Between a floating vacuum pump and its fixed shut-off valve, the exhaust line needs a branch for a pressure gauge. Measure from the end of the bellows, along the line's axis.

- At 0: a thin stainless bellows, Ø42 outside and Ø26 inside, welded on.
- At 47: the back of a stainless pipe stub's collar, Ø42 × 4, bore 24, welded round its rim.
- At 24, square to the line: an equal collar for the gauge, its back 21.5 from the axis.
- The main passage is at least Ø24; the gauge needs Ø15 or more.
- Under vacuum the bellows pulls with about 92 N.
- All joints are leak-tight, and the passages have no blind pockets.
- 60 a year.

Three round parts have to be welded to one junction without leaks. A tee made of pipe would need a curved saddle weld, so I use a solid block with flat faces: 304L square bar, 45 × 45, sawn 50 long and faced at both ends to 48. The grade welds to the stainless neighbours.

A Ø24 bore runs right through, and a Ø16 bore meets it from the side. The two collars sit in sockets Ø42.1 × 1 deep, which centre them for welding and put their backs at 47 and 21.5. The 45 mm faces leave at least 1.4 round each socket. The bellows end stays flat, as the bellows is welded straight to it. It must be faced, since thin metal gaps over saw marks and the weld could leak. Thin metal on a thick block burns easily, so that weld is to be tested.

The thinnest wall beside the main bore is 9.5, under the gauge's socket, so the 92 N pull is no load worth counting. The bar's four sides need no machining. Two boring set-ups, one of which also faces the far end, and a third to face the bellows end finish the part.

The model, in build123d:

```python
"""Foreline tee.

The origin is where the two bores' axes cross, 24 from the end of the bellows.
z runs along the line, away from the bellows; the gauge's branch points to +Y.
"""

from functools import cache
from build123d import *

CUT = Mode.SUBTRACT
TOP = Plane.XY
tee_l = 48
tee_socket = 1
tee_branch = 21.5
bellows_d = 42
CENTRE = [(0, 0)]


def outline(points):
    """A polygon; a third number rounds that corner."""
    with BuildSketch() as sketch:
        Polygon(*[p[:2] for p in points], align=None)
        for x, y, r in (p for p in points if len(p) > 2 and p[2]):
            fillet(sketch.vertices().sort_by_distance((x, y, 0))[0], r)
    return sketch.sketch


def prism(shape, z0, z1, on=TOP, mode=Mode.ADD):
    sketch = outline(shape) if isinstance(shape, list) else shape
    extrude(on.offset(z0) * sketch, z1 - z0, dir=on.z_dir, mode=mode)


def pads(w, h, z0, z1, at=CENTRE, r=0, on=TOP, mode=Mode.ADD):
    with BuildSketch() as sketch:
        with Locations(*at):
            RectangleRounded(w, h, r) if r else Rectangle(w, h)
    prism(sketch.sketch, z0, z1, on, mode)


def turned(profile, on=TOP, mode=Mode.ADD, arc=360):
    """A profile of (radius, height) revolved about the plane's z."""
    half = Plane(on.origin, x_dir=on.x_dir, z_dir=-on.y_dir)
    revolve(half * outline(profile), Axis(on.origin, on.z_dir), arc, mode=mode)


def stepped(z, *steps, bore=0, on=TOP, mode=Mode.ADD):
    """A shaft from height z, in steps of (diameter, up to height)."""
    profile = [(bore / 2, z)]
    for d, to in steps:
        profile += [(d / 2, z), (d / 2, to)]
        z = to
    turned([*profile, (bore / 2, z)], on, mode)


@cache
def make_foreline_tee():
    with BuildPart() as part:
        half, flat = tee_l / 2, tee_branch + tee_socket
        pads(2 * flat, 2 * flat, -half, half)
        stepped(-half, (24, half - tee_socket), (bellows_d + 0.1, half), mode=CUT)
        stepped(0, (16, tee_branch), (bellows_d + 0.1, flat), on=Plane.ZX, mode=CUT)
    return part.part


result = make_foreline_tee()
```
